Please design the rotating top of an outrunner motor that drives a 381 mm drone propeller directly. Heights are from the motor's mounting face, on the shaft's axis.

The magnet ring, 55 mm outside and 52.4 mm bore, runs from 7 to 22 mm and hangs from your part. The fixed windings below reach 19.6 mm high, out to 21.5 mm radius. The steel shaft is 6.00 mm, with a head 7 mm across and 1.5 mm thick whose top is level with the propeller seat at 27 mm. A spring at 19.5 mm must press only on a bearing ring 8.2 mm across. The propeller is centred by the shaft and held by two M3 screws, 12 mm apart, that reach 6 mm below the seat.

Expect 35 N of thrust, 0.85 N m and 7,000 rpm, in rain, with windings that need air. We make 900 a year.

Magnets, shaft and propeller must share one axis at 7,000 rpm. I therefore turn the spigot and the shaft bore from 6061 bar in one chucking, so that they run true to each other.

The 52.35 mm spigot enters the magnet ring with 0.05 mm for adhesive, and a rim above it sits on the ring's end. That gap lets the 46 g ring set up to 0.025 mm off the axis, which at 7,000 rpm (733 rad/s) pulls with 0.046 x 0.000025 x 733² = 0.6 N, so bell, shaft and ring are balanced together once glued. The bore is 5.98 mm, a press fit on the 6.00 mm shaft, with a recess for its head.

The web is 3 mm thick and its underside lies at 20.5 mm, 0.9 mm above the windings. An 8 mm hub reaches down to the spring and stays within the inner bearing ring. The 20 mm boss gives the propeller screws 6.5 mm of depth, so their ends don't come through.

Eight 11 mm vents let air through. The bars between them are 2.8 mm wide, and peak torque puts only 0.85 / 0.018 / 8 = 6 N on each. Anodising protects it from rain. The shaft bore is plugged meanwhile: a film 0.01 mm thick would close it by about 0.01 mm and raise the interference from 0.02 to 0.03 mm.

The part in CadQuery (millimetres):

```python
"""Bell."""

import cadquery as cq

LEAD_IN = 0.4
MOTOR_D = 55
MOTOR_H = 27
BEARING_W = 5
BEARING_Z = (1, 13)
SPRING_FITTED = 1.5
HUB_Z = BEARING_Z[1] + BEARING_W + SPRING_FITTED
RING_BORE, RING_Z = 52.4, (7, 22)
BELL_Z, BELL_RIM, BELL_BOSS_D, BELL_HUB_D = 20.5, 23.5, 20, 8
VENT_D, VENT_R, VENTS = 11, 18, 8
SHAFT_HEAD_D = 7
SHAFT_HEAD_H = 1.5
BELL_BORE = 5.98
PROP_SCREW_X = 6

c, spigot = LEAD_IN, RING_BORE / 2 - 0.025
bell = (
    cq.Workplane("XZ")
    .polyline([
        (BELL_BORE / 2, HUB_Z),
        (BELL_HUB_D / 2, HUB_Z),
        (BELL_HUB_D / 2, BELL_Z),
        (spigot - c, BELL_Z),
        (spigot, BELL_Z + c),
        (spigot, RING_Z[1]),
        (MOTOR_D / 2, RING_Z[1]),
        (MOTOR_D / 2, BELL_RIM - c),
        (MOTOR_D / 2 - c, BELL_RIM),
        (BELL_BOSS_D / 2 + MOTOR_H - BELL_RIM, BELL_RIM),
        (BELL_BOSS_D / 2, MOTOR_H),
        (SHAFT_HEAD_D / 2 + 0.05, MOTOR_H),
        (SHAFT_HEAD_D / 2 + 0.05, MOTOR_H - SHAFT_HEAD_H),
        (BELL_BORE / 2, MOTOR_H - SHAFT_HEAD_H),
    ])
    .close()
    .revolve(360, (0, 0, 0), (0, 1, 0))
    .faces(">Z").workplane(origin=(0, 0, 0))
    .polarArray(VENT_R, 180 / VENTS, 360, VENTS)
    .hole(VENT_D)
    .faces(">Z").workplane(origin=(0, 0, 0))
    .pushPoints([(PROP_SCREW_X, 0), (-PROP_SCREW_X, 0)])
    .hole(3)
)

result = bell
```
